Standing behind a game controller and leaning back 34 degrees, this piece carries the lower edge of a phone 55 to 80 mm wide on a 40 x 11.5 x 2 mm pad, and guides a sliding plate with the upper jaw, 36.6 mm wide and 2.6 mm thick, through 32 mm. An 8 mm spring, 43.7 mm long with the jaw closed, lies behind the plate and pushes down a block on it, 12.4 mm wide, with up to 7.9 N; a screw with a 4.5 mm head, put in from behind with the jaw closed, 5.6 mm above the plate's foot, holds the block to the plate; with the jaw closed, the plate's foot is 17 mm behind the controller's rear wall and 24 mm above its underside. That wall, 1.8 mm thick, has openings at 14.35 to 20.25 mm each side of the middle, from height 14.4 to 19.75, and to 23.48 out to 17.45 mm, with 10 mm of depth behind them, and inside it, for tenons to bear on, ribs below at height 14.4, which run from the wall to 5 mm in from its face, and pads above at 23.48, 8 mm in from that face; a thumb presses the phone's top edge with 10 N, it must come off by hand for packing, and 100,000 are made yearly.

The thumb's push sets the root: with an 80 mm phone it makes about 950 N mm at the wall. Two tenons, 9 mm deep and about 2.8 mm thick, carry that at 13 MPa, which suits ABS. Shoulders stop them on the wall. Beside them two thin latches with 0.6 mm barbs hold the piece in and are pinched to free it.

Lips reach 1.7 mm over each edge of the sliding plate, with 0.2 mm of play. The mould forms their backs through windows in the 1.8 mm floor, so it needs no side cores. The floor runs on above the lips, so that 25 mm of the plate is still backed when the jaw is fully open.

The spring lies in a round trough 8.6 mm wide, which keeps it from buckling. A wider track in front of it ends where the block has moved 32 mm, and so limits the jaw. Two ribs 4 mm high stiffen the back, and two cheeks support the lower jaw.

CAD program (FreeCAD, mm):

```python
"""Clamp upright. x runs across, y away from the phone into the clamp's back and z up the slope; the origin lies 20 mm behind the controller's rear wall and 28.7 mm above its underside.

The controller's own frame is level, with z = 0 under it and its rear wall at y = 37.5.
"""

import FreeCAD as App
import Part
from FreeCAD import Vector
from math import radians, sin, tan

DRAFT = 1.0
RIB_DRAFT = 0.6
DEPTH = 84.0
MIDDLE_Y = -4.5
JOINT = 17.0
WALL = 1.8
CASE_DRAFT = 1.5
REAR = MIDDLE_Y + DEPTH / 2
CLAMP_AT, CLAMP_LEAN, CLAMP_TRAVEL = (0, 57.5, 28.7), 34, 32
UPRIGHT_HALF, UPRIGHT_Y, UPRIGHT_Z = 20.2, (-1.3, 2.8, 4.6, 5.8), (-16.0, 47.5)
FLOOR_END, BACK_RIB = (17.4, 51.2), (15.4, 1.8, 4.0)   # half width and end of the floor behind the slide's head; place, width and height of two ribs
LIP_IN, LIP_Z = 16.6, (-6.4, 44.0)
SLIDE_HALF = 18.3
SLIDE_T = 2.6
SLIDE_PLAY = 0.2
JAW_HALF, JAW_T, JAW_OUT, JAW_Z, JAW_CHEEK = 20.05, 2.1, 13.0, LIP_Z[0], (9.5, 2.5)
PAD_R = 3.5
TENON_X, TENON_Z, TENON_END = (14.4, 17.4), (14.4, 23.4), 27.6   # in the controller's frame
LATCH_X, LATCH_TOP, LATCH_END, BARB = (18.6, UPRIGHT_HALF), 19.6, 32.6, 0.6
TROUGH_W, TROUGH_WALL, TROUGH_Z, CLAMP_SPRING = 8.6, 1.6, (-4.0, 47.9), (8.0, 0.55)
SHOE_W, SHOE_T, SHOE_Z = 12.4, 1.7, (-3.6, 2.6, 4.2)
SPRING_Y = UPRIGHT_Y[1] + CLAMP_SPRING[0] / 2


def deep(x, z, y0, y1, angle=DRAFT):
    """A block that stands on y0 and narrows toward y1."""
    inset = abs(y1 - y0) * tan(radians(angle))
    wide = (min(x), max(x), min(z), max(z))
    narrow = (min(x) + inset, max(x) - inset, min(z) + inset, max(z) - inset)
    a, b = (wide, narrow) if y1 > y0 else (narrow, wide)
    return Part.makeWedge(a[0], min(y0, y1), a[2], b[2], b[0],
                          a[1], max(y0, y1), a[3], b[3], b[1])


def block(x, y, z):
    return Part.makeBox(abs(x[1] - x[0]), abs(y[1] - y[0]), abs(z[1] - z[0]), Vector(min(x), min(y), min(z)))


def polygon(points):
    return Part.makePolygon(points + points[:1])


CLAMP = App.Placement(Vector(*CLAMP_AT), App.Rotation(Vector(1, 0, 0), -CLAMP_LEAN))


def jaw(z, thick, front, back):
    """A jaw's plate with round front corners, thinner toward its front."""
    z0 = z - thick - 1
    outline = polygon([Vector(-JAW_HALF - 0.15, back, z0), Vector(-JAW_HALF + 0.1, -front, z0),
                       Vector(JAW_HALF - 0.1, -front, z0), Vector(JAW_HALF + 0.15, back, z0)])
    plate = Part.Face(outline).extrude(Vector(0, 0, thick + 2))
    corners = [e for e in plate.Edges if abs(e.CenterOfMass.y + front) < 0.01 and e.BoundBox.ZLength > thick]
    plate = plate.makeFillet(PAD_R, corners)
    return plate.common(deep((-30, 30), (z - thick - 0.1, z + 0.1), back, -front - 1, RIB_DRAFT))


def prongs():
    """What plugs into the controller, level in its frame: two deep tenons that carry the phone, each with a shoulder on the rear wall, and beside them two latches, which are pinched to free it."""
    (low, high), wall, inner, root = TENON_Z, REAR - WALL, REAR - (TENON_Z[1] - JOINT) * sin(radians(CASE_DRAFT)), 56
    profile = [(root, low), (TENON_END + 0.7, low), (TENON_END, low + 0.6), (TENON_END, high - 0.6), (TENON_END + 0.7, high),
               (inner, high), (inner - 0.08, high + 3), (REAR + 1, high + 3), (REAR + 6.2, high), (root, high)]
    tenon = Part.Face(polygon([Vector(0, y, z) for y, z in profile])).extrude(Vector(UPRIGHT_HALF, 0, 0))
    # the tenon narrows upward
    taper = deep(TENON_X, (-REAR - 25, -REAR + 25), low, high + 3, 1.1)
    tenon = tenon.common(taper.rotated(Vector(0, 0, 0), Vector(1, 0, 0), 90))

    sections = []
    for z, less in ((low + 0.15, 0), (LATCH_TOP, 0.09)):
        x0, x1 = LATCH_X[0] + less, LATCH_X[1] - less
        points = [(x0, root), (x0, LATCH_END), (x1 - 0.3, LATCH_END), (x1 + BARB, wall - 0.8), (x1 + BARB, wall - 0.1), (x1, wall - 0.1), (x1, root)]
        sections.append(polygon([Vector(x, y, z) for x, y in points]))
    latch = Part.makeLoft(sections, True, True)

    half = [tenon, latch]
    both = Part.makeCompound(half + [s.mirror(Vector(0, 0, 0), Vector(1, 0, 0)) for s in half])
    both = both.transformed(CLAMP.inverse().toMatrix())
    return both.common(block((-30, 30), (-40, UPRIGHT_Y[2] - 0.3), (-50, JAW_Z - 0.5)))


def trough(grow, z):
    """The round-bottomed channel that guides the spring, grown by grow, between two heights."""
    r, floor = TROUGH_W / 2 + grow, UPRIGHT_Y[1]
    z0 = z[0] - 1
    start, end = Vector(-r, SPRING_Y, z0), Vector(r, SPRING_Y, z0)
    sides = Part.makePolygon([start, Vector(-r - 0.1, floor, z0), Vector(r + 0.1, floor, z0), end])
    arc = Part.Arc(end, Vector(0, SPRING_Y + r, z0), start).toShape()
    channel = Part.Face(Part.Wire(sides.Edges + [arc])).extrude(Vector(0, 0, z[1] - z[0] + 2))
    return channel.common(deep((-2 * r, 2 * r), z, floor, SPRING_Y + 2 * r, RIB_DRAFT))


def make_clamp_upright():
    lip, floor, back, rim = UPRIGHT_Y
    side = SLIDE_HALF + SLIDE_PLAY
    part = deep((-UPRIGHT_HALF, UPRIGHT_HALF), UPRIGHT_Z, floor, back, 0)
    # the floor runs on behind the slide's head, so that the open slide is guided over 25 mm
    part = part.fuse(deep((-FLOOR_END[0], FLOOR_END[0]), (UPRIGHT_Z[1], FLOOR_END[1]), floor, back, 0))
    for s in (-1, 1):
        x, width, height = BACK_RIB
        for piece in (
            deep((s * (x - width / 2), s * (x + width / 2)), (UPRIGHT_Z[0], LIP_Z[1]), back, back + height),
            deep((s * LATCH_X[0], s * (UPRIGHT_HALF - 0.02)), (JAW_Z - JAW_T - JAW_CHEEK[1], JAW_Z - 1), floor, -JAW_CHEEK[0]),
            deep((s * side, s * UPRIGHT_HALF), UPRIGHT_Z, floor, rim, 0),
            deep((s * side, s * UPRIGHT_HALF), UPRIGHT_Z, floor, lip),
            block((s * LIP_IN, s * (side + 0.5)), (lip, -SLIDE_PLAY), LIP_Z),
        ):
            part = part.fuse(piece).removeSplitter()
        # the mould reaches each lip through a window in the floor
        part = part.cut(block((s * (LIP_IN - 0.2), s * side), (floor, back), (LIP_Z[0] - 0.2, LIP_Z[1] + 0.2)))
    part = part.fuse(jaw(JAW_Z, JAW_T, JAW_OUT, floor)).removeSplitter()
    part = part.fuse(deep((-side - 0.3, side + 0.3), (JAW_Z - JAW_T, JAW_Z), floor, lip + 0.2, 0)).removeSplitter()
    # trough of the spring, and the wider track that stops the shoe
    track = (TROUGH_Z[0], SHOE_Z[1] + CLAMP_TRAVEL)
    part = part.fuse(trough(TROUGH_WALL, (TROUGH_Z[0] - TROUGH_WALL, TROUGH_Z[1] + TROUGH_WALL))).removeSplitter()
    part = part.fuse(deep((-SHOE_W / 2 - 1.7, SHOE_W / 2 + 1.7), (track[0] - 1.5, track[1] + 1.5), back, back + 1.3)).removeSplitter()
    part = part.cut(trough(0, TROUGH_Z))
    part = part.cut(deep((-SHOE_W / 2 - 0.2, SHOE_W / 2 + 0.2), track, floor, SLIDE_T + SHOE_T + 0.3, 0))
    part = part.cut(Part.makeCylinder(5.0 / 2, SPRING_Y + TROUGH_W - floor, Vector(0, floor, 0), Vector(0, 1, 0)))
    part = part.fuse(prongs()).removeSplitter()
    for s in (-1, 1):
        part = part.fuse(deep((s * (TENON_X[0] - 0.1), s * (TENON_X[1] + 0.1)), (UPRIGHT_Z[0], UPRIGHT_Z[0] + 3), floor, 0.5)).removeSplitter()
    return part


result = make_clamp_upright()
Part.show(result)
```
